A carriage slides up and down a steel column on two plastic guide blocks inside the tube. Each block needs an anchor for the screw that holds the carriage.

- The block has a 14 mm reamed bore. At the front the bore opens into a recess 19.2 mm across and 3.5 mm deep. Nothing may stand out of the recess, or it would scrape the tube.
- From the rear a steel sleeve, 16 mm across at its end, reaches to 15.7 mm behind the recess floor.
- An M8 screw comes through the sleeve and reaches up to 18.1 mm past its end. It is tightened to 17 N m.
- Screw force must not squeeze the plastic, which would creep.
- The anchor must stay in the block while the carriage is off.
- Side load: 700 N at each block.
- Disinfectant may run down inside the column.
- 800 a year.

The screw must clamp metal on metal, yet the block has to be held. I turn a flanged, threaded bush from 304 stainless, which stands the disinfectant.

The shank is 15.8 mm long, +0.1/0, which is 0.1 mm more than the plastic between the recess floor and the sleeve. Its end meets the sleeve, with the block caught between sleeve and flange but free of the clamp force. A shank equal to the plastic would leave that to chance: a block cut 0.1 mm over length would be squeezed by 0.1 mm before metal meets metal. I ask the block's designer to hold the plastic to 15.7 ± 0.1 mm, so that the shank is never the shorter; the press then holds the block against the play that is left, 0.3 mm at most. The flange is 19 mm across and 2.5 mm thick, so it lies 1 mm below the block's face.

The shank measures 14.06 mm. That is 0.06 mm of press in the reamed bore, enough to stay put with the screw out. M8 runs through the full 18.3 mm.

At 17 N m the screw pulls about 17 / (0.2 × 0.008) = 10.6 kN. Friction at 0.15 then holds 1.6 kN against the 700 N side load. Shank, bearing face and thread are cut in one chucking, so the face is square to the thread.

The part in CadQuery (millimetres):

```python
"""Guide insert. z = 0 is the shank's end, which meets the sleeve; z runs forward, and the flange starts at the recess floor."""

import cadquery as cq

GUIDE = (24.2, 44.2, 40)
SLEEVE_SEAT = 5
INSERT_FLANGE = (19, 2.5)
INSERT_D, INSERT_PRESS, INSERT_SUNK = 14, 0.06, 1
INSERT_OVER = 0.1  # shank longer than the plastic, so the screw clamps metal only; shank length +0.1/0
INSERT_L = GUIDE[0] - SLEEVE_SEAT - INSERT_SUNK + INSERT_OVER
INSERT_EDGE = 0.3
INSERT_THREAD = 8

shank = (
    cq.Workplane("XY")
    .circle((INSERT_D + INSERT_PRESS) / 2)
    .extrude(INSERT_L - INSERT_FLANGE[1])
    .faces("<Z")
    .edges()
    .chamfer(INSERT_EDGE)
)

flange = (
    cq.Workplane("XY", origin=(0, 0, INSERT_L - INSERT_FLANGE[1]))
    .circle(INSERT_FLANGE[0] / 2)
    .extrude(INSERT_FLANGE[1])
    .edges("%CIRCLE")
    .chamfer(INSERT_EDGE)
)

result = shank.union(flange).faces(">Z").workplane(origin=(0, 0, 0)).hole(INSERT_THREAD)
```
